Inside a robot joint, this ring holds the outer race of a crossed roller bearing and also stops the joint at the end of its travel.

z = 0 is the bearing's front face. The outer race is 90 outside and stands 1.65 proud of its housing. The housing is 104.9 across, with twelve M3 threads on a 97.5 circle, the first at 0°. The inner race turns and reaches out to 73.4.

In front, a flange turns with its underside at z = 7.5. A lug hangs from it down to z = 4.5, between radii 33 and 45.6. The lug is 7° wide and stands at 0° in mid-travel. The joint works over ±170° and must be stopped by ±175°. The drive can push against the stop with 176 N m.

The heads of the flange's twelve M4 screws turn round the ring. They reach down to z = 3.5 and leave 107 free between them. Greased, enclosed space. 180 a year.

The stop decides the material. Between the bearing and the turning flange there is room for a lug only 3 mm high. It is 7° wide, about 5.1 mm, and 7.8 mm long radially, and it stands at 180°, so the lugs meet at ±173°.

At 176 N m the force is 176 / 0.0417 = 4,220 N. That gives about 219 MPa in bending and 106 MPa in shear at the root, or 286 MPa combined. 6061-T6 yields at about 276 MPa, so I use 7075-T6.

The ring is turned from tube with a rib, and the rib is milled away except for the lug. The bore is 75.6, so it presses only on the outer race. A 1.5 mm skirt centres it on the 90 diameter and stays 0.15 clear of the housing, so the twelve M3 screws really clamp the race. The outside is 104.4, which stays within the housing and 1.3 clear of the flange's screw heads.

The model, in CadQuery:

```python
"""Roll clamp ring 25. Here z = 0 is the drive's output face, so the bearing's front face lies at z = -13."""

import math
import cadquery as cq

FIT = 0.04

flange_t, gap, clamp_t, pilot = 5.5, 3.5, 4, 1.5
housing_d = 105
race = (60, 74, 90)
finger, stop = 7, 173
# screws: circle, count, head, clearance hole
clamp_pcd, clamp_count, clamp_head, clamp_hole = 97.5, 12, 5.5, 3.4

# The output face is z = 0 and the motor lies below.
z_clamp = -flange_t - gap
z_race = z_clamp - clamp_t
low = z_race - pilot
lug_h, lug_r = gap - 0.5, (clamp_pcd - clamp_head) / 2 - 0.4  # the stop lugs pass inside the clamp ring's screws
rib = z_clamp + lug_h

inner = race[1] / 2 + 0.8
outer = housing_d / 2 - 0.3
seat = race[2] / 2 + FIT / 2
chamfer = 0.3


def polar(r, angle):
    return r * math.cos(math.radians(angle)), r * math.sin(math.radians(angle))


def ring_sector(r0, r1, middle, width):
    """A flat part of a ring, width degrees about the angle middle."""
    a, b = middle - width / 2, middle + width / 2
    return (
        cq.Workplane("XY", origin=(0, 0, z_clamp))
        .moveTo(*polar(r0, a))
        .threePointArc(polar(r0, middle), polar(r0, b))
        .lineTo(*polar(r1, b))
        .threePointArc(polar(r1, middle), polar(r1, a))
        .close()
    )


# The ring on the outer race, with a rib for the fixed stop lug.
ring = (
    cq.Workplane("XZ")
    .polyline([
        (inner, rib),
        (lug_r, rib),
        (lug_r, z_clamp),
        (outer - chamfer, z_clamp),
        (outer, z_clamp - chamfer),
        (outer, low + chamfer),
        (outer - chamfer, low),
        (seat + chamfer, low),
        (seat, low + chamfer),
        (seat, z_race),
        (inner, z_race),
    ])
    .close()
    .revolve(360, (0, 0, 0), (0, 1, 0))
)

screw_holes = (
    cq.Workplane("XY")
    .polarArray(clamp_pcd / 2, 0, 360, clamp_count)
    .circle(clamp_hole / 2)
    .extrude(low - 1)
)

# What is milled off the clamp ring's rib: the way in which the flange's lug travels.
finger_way = ring_sector(race[1] / 2 - 2.7, lug_r + 3.5, 0, 2 * stop + finger).extrude(lug_h)

result = ring.cut(screw_holes).cut(finger_way)
```
